The last planetary stage of a wheel drive needs its planet gears: three to a drive, 90,000 a year.

Each turns on a fixed hardened pin of 4.008 mm diameter, 9 mm from the gearbox axis. It meshes with an 18-tooth sun on that axis and a 54-tooth ring around it, both module 0.5 with 20° pressure angle. Along the pin there is 10.4 mm between a steel thrust washer and the face of the carrier, and the gear may float in it. The sun's teeth cover the first 10 mm of that space, from the washer.

The stage delivers 10 N m at peak and 5 N m rated, in both directions. The gear turns on its pin at about 200 rpm. Grease is packed in once for 4,000 hours.

At peak, each pin carries 10 / (3 × 0.009) = 370 N, so each of the two meshes carries 185 N. Over 9.8 mm of face that is about 120 MPa at the tooth root, reversing as the tooth meets sun and then ring. This is too much for plastic but comfortable for hardened sintered steel. Pressing and sintering gives the teeth directly at this volume.

The centre distance fixes 18 teeth and a 10 mm tip circle. I use nearly all the length: a 10 mm face, with 0.2 mm of play at each end.

The bore is 4.05 mm and runs straight on the pin, with 0.04 mm for grease. Pressure there is about 10 MPa at a slow 0.04 m/s, so no bush is needed, and the rim under the teeth stays 1.85 mm thick. Both bore edges have 0.3 mm chamfers. The teeth are thinned by 0.04 mm for backlash.

The part in CadQuery (millimetres):

```python
"""Third planet."""

import math
import cadquery as cq

MODULE, PRESSURE_ANGLE, THINNING = 0.5, 20, 0.04  # each tooth is thinned by half of the backlash
PLANET_TEETH = 18
FACES = (6, 7, 10)
PLANET_BORE = 4.05
LEAD_IN = 0.3


def polar(r, angle):
    return r * math.cos(math.radians(angle)), r * math.sin(math.radians(angle))


def angles(count, first=0):
    return [first + 360 * k / count for k in range(count)]


def gear_outline(teeth, tip_d, root_d, thinning):
    """Involute teeth, the first on +x. Below the base circle the root is one round."""
    base = MODULE * teeth / 2 * math.cos(math.radians(PRESSURE_ANGLE))
    foot, tip, root = max(base, root_d / 2), tip_d / 2, root_d / 2
    involute = lambda a: math.tan(a) - a
    half = lambda r: math.degrees((math.pi * MODULE / 2 - thinning) / (MODULE * teeth) + involute(math.radians(PRESSURE_ANGLE)) - involute(math.acos(base / r)))
    radii = [foot + (tip - foot) * (k / 5) ** 1.5 for k in range(6)]
    outline = cq.Workplane("XY").moveTo(*polar(foot, -half(foot)))
    for a in angles(teeth):
        outline = (
            outline
            .spline([polar(r, a - half(r)) for r in radii[1:]], includeCurrent=True)
            .threePointArc(polar(tip, a), polar(tip, a + half(tip)))
            .spline([polar(r, a + half(r)) for r in reversed(radii[:-1])], includeCurrent=True)
            .threePointArc(polar(root, a + 180 / teeth), polar(foot, a + 360 / teeth - half(foot)))
        )
    return outline.close()


def spur_outline(teeth):
    return gear_outline(teeth, MODULE * (teeth + 2), MODULE * (teeth - 2.5), THINNING)


face = FACES[2]
bore = PLANET_BORE

gear = spur_outline(PLANET_TEETH).extrude(face)
gear = gear.cut(cq.Workplane("XY").circle(bore / 2).extrude(face))
gear = gear.edges("%CIRCLE").filter(lambda e: e.IsClosed()).chamfer(LEAD_IN)

result = gear
```
